- Closes the rear of a servo motor's frame, holds the rear bearing and carries the encoder.
- Datum: the frame's rear face and the motor axis; plus is rearward, y toward the sockets.
- Frame: 38.2 square, bore 34.4. M2.5 threads at (-16.3, 14.6) and its three quarter turns.
- Two M2.5 cover screws pass through at (-11.2, 16.1) and opposite.
- Bearing 6 x 17 x 6, from -4 to 2: 83 N rearward, 33 N forward, 32 N radial.
- Bearing retainer: two M2 screws at 11 radius, on the x axis, against a face at -4.
- Encoder base: 28.4 disc on the face at 3, to be centred; two M2 screws at 12 radius, 45 and 225 degrees.
- Earth tag: M2 screw at 12.8 radius, 300 degrees, front side.
- Cover: 32.8 bore, from 3 rearward.
- Both joints watertight (IP67).
- 60,000 a year.

One plate has to line up frame, bearing, encoder and cover, so I give it a round spigot on each side and turn these and the bearing seat after die-casting in A380.

The plate is only 3 thick. The bearing needs 6, so a hub reaches 4 forward into the motor and costs no length. Behind the outer ring 1 mm of metal remains; 83 N shears it at 83 / (π x 17 x 1) = 1.6 MPa. The seat is 17.02, for a bonded ring.

Each spigot is 3.5 high with a groove for 1 mm cord, 0.8 deep measured from the bore it enters. All frame and cover screws lie outside these rings, so they need no seals. The rear spigot's inside, 28.6, also centres the encoder base.

Bosses 1 high on the front give the three M2 threads 4 mm of length in a 3 mm plate. The corners are stepped down by 0.8 under the bracket screws' heads. All cast shapes draw straight along the axis.

The model, in CadQuery:

```python
"""Rear bracket."""

import math
import cadquery as cq

M2, M25, M3 = 2, 2.5, 3
PITCH = {M2: 0.4, M25: 0.45, M3: 0.5}
CLEAR = {M2: 2.4, M25: 2.9, M3: 3.4}
DRILL_POINT = 140
LEAD_IN = 0.3
CORE_DRAFT = 3
REAR_BEARING = (6, 17, 6)  # 606: 23,000 hours at 58 N of thrust on top of the preload
REAR_BEARING_AT = 61
FRAME = 38
BRACKET_AT = 65
BAND = 38.2
BAND_R = 3.6
REGISTER_D = 34.4
BRACKET_T, BRACKET_DRAFT = 3, 1.5
CORNER_SCREW = (-16.3, 14.6)
CORNER_STEP = 0.8
FRONT_RIM_ID, RIM_H, RIM_PLAY = 30.4, 3.5, 0.04
REAR_RIM_D, REAR_RIM_ID = 32.6, 28.6
ORING_GROOVE_W = 1.3
ORING_GROOVE_DEEP = 0.8
ORING_LAND = 1.1
HUB_D, SHOULDER_HOLE, LOBE_D = 21, 14, 5.6
RETAINER_SCREW_R = 11
REAR_SEAT_D = REAR_BEARING[1] + 0.02  # retaining compound keeps the ring from creeping in the warm seat; the retainer is its stop
HUB_H = BRACKET_AT - REAR_BEARING_AT
SEAT_FLOOR_Z = REAR_BEARING[2] - HUB_H
RETAINER_THREAD_L = 4.2
BOSS_D, BOSS_H = 7.2, 1
EARTH_R = 12.8
EARTH_ANGLE = 300
POST_R = 12
POST_ANGLE = 45
COVER_BORE = 32.8
RELIEF_CORNER = (-14.7, 11.7)
RELIEF_R = 1
RELIEF_HEAD_D = 5.3
COVER_SCREW = (-11.2, 16.1)


def polar(r, angle):
    return r * math.cos(math.radians(angle)), r * math.sin(math.radians(angle))


def slope(angle):
    return math.tan(math.radians(angle))


def pinwheel(point, count=4):
    """A point and its like, turned evenly about the axis."""
    r, angle = math.hypot(*point), math.degrees(math.atan2(point[1], point[0]))
    return [polar(r, angle + 360 * k / count) for k in range(count)]


def level(z):
    return cq.Workplane("XY", origin=(0, 0, z))


def turned(points):
    """A section of (radius, z), revolved about z."""
    return cq.Workplane("XZ").polyline(points).close().revolve(360, (0, 0), (0, 1))


def drilled_depth(d, thread):
    return thread + 1.6 * PITCH[d]


def tapped(d, thread):
    """A blind tapped hole that goes from z = 0 toward -z."""
    core, deep = (d - PITCH[d]) / 2, drilled_depth(d, thread)
    return turned([(0, 0), (d / 2, 0), (d / 2, -thread), (core, -thread), (core, -deep), (0, -deep - core / slope(DRILL_POINT / 2))])


def corner_relief(z):
    """Room for one of the four bracket screws, down from z."""
    size = FRAME / 3
    return (
        cq.Workplane("XY")
        .box(size, size, CORNER_STEP, centered=False)
        .edges("|Z")
        .fillet(RELIEF_R)
        .translate((RELIEF_CORNER[0] - size, RELIEF_CORNER[1], z - CORNER_STEP))
        .union(level(z - CORNER_STEP).pushPoints([CORNER_SCREW]).circle(RELIEF_HEAD_D / 2).extrude(CORNER_STEP))
    )


CORNER_HOLES = pinwheel(CORNER_SCREW)
COVER_HOLES = pinwheel(COVER_SCREW)[::2]
RETAINER_HOLES = pinwheel((RETAINER_SCREW_R, 0), 2)
EARTH_HOLE = polar(EARTH_R, EARTH_ANGLE)
POSTS = pinwheel(polar(POST_R, POST_ANGLE), 2)


def sealed_rim(d, bore, foot, way):
    """A spigot's outside with its O-ring groove, from its foot to its tip; bore is what it enters."""
    r, root = d / 2, bore / 2 - ORING_GROOVE_DEEP
    steps = [(r, 0), (r, ORING_LAND), (root, ORING_LAND), (root, ORING_LAND + ORING_GROOVE_W), (r, ORING_LAND + ORING_GROOVE_W), (r, RIM_H - LEAD_IN), (r - LEAD_IN, RIM_H)]
    return [(x, foot + way * z) for x, z in steps]


def bracket_hub(height):
    draft = 2 * height * slope(CORE_DRAFT)
    lobes = (
        cq.Workplane("XY")
        .slot2D(2 * RETAINER_SCREW_R + LOBE_D, LOBE_D)
        .workplane(offset=height)
        .slot2D(2 * RETAINER_SCREW_R + LOBE_D - draft, LOBE_D - draft)
        .loft(ruled=True)
    )
    bosses = cq.Workplane("XY").pushPoints([*POSTS, EARTH_HOLE]).circle(BOSS_D / 2).extrude(BOSS_H, taper=CORE_DRAFT)
    hub = cq.Workplane("XY").circle(HUB_D / 2).extrude(height, taper=CORE_DRAFT).union(lobes).union(bosses)
    return hub.mirror("XY")


seat, inside = REAR_SEAT_D / 2, RIM_H * slope(CORE_DRAFT)

band = cq.Sketch().rect(BAND, BAND).vertices().fillet(BAND_R)
bracket = cq.Workplane("XY").placeSketch(band).extrude(BRACKET_T, taper=BRACKET_DRAFT)

relief = corner_relief(BRACKET_T)
for k in range(4):
    bracket = bracket.cut(relief.rotate((0, 0, 0), (0, 0, 1), 90 * k))

front_rim = turned([*sealed_rim(REGISTER_D - RIM_PLAY, REGISTER_D, 0, -1), (FRONT_RIM_ID / 2 + inside, -RIM_H), (FRONT_RIM_ID / 2, 0)])
rear_rim = turned([*sealed_rim(REAR_RIM_D, COVER_BORE, BRACKET_T, 1), (REAR_RIM_ID / 2 + LEAD_IN, BRACKET_T + RIM_H),
                   (REAR_RIM_ID / 2, BRACKET_T + RIM_H - LEAD_IN), (REAR_RIM_ID / 2, BRACKET_T)])
bracket = bracket.union(front_rim).union(rear_rim).union(bracket_hub(HUB_H))

bearing_seat = turned([(0, -HUB_H), (seat + LEAD_IN, -HUB_H), (seat, LEAD_IN - HUB_H), (seat, SEAT_FLOOR_Z),
                       (SHOULDER_HOLE / 2, SEAT_FLOOR_Z), (SHOULDER_HOLE / 2, BRACKET_T), (0, BRACKET_T)])
bracket = bracket.cut(bearing_seat)

retainer_hole = tapped(M2, RETAINER_THREAD_L).rotate((0, 0, 0), (1, 0, 0), 180)
for x, y in RETAINER_HOLES:
    bracket = bracket.cut(retainer_hole.translate((x, y, -HUB_H)))

bracket = bracket.cut(level(0).pushPoints([*CORNER_HOLES, *COVER_HOLES]).circle(CLEAR[M25] / 2).extrude(BRACKET_T))
bracket = bracket.cut(level(-BOSS_H).pushPoints([*POSTS, EARTH_HOLE]).circle(M2 / 2).extrude(BOSS_H + BRACKET_T))

result = bracket
```
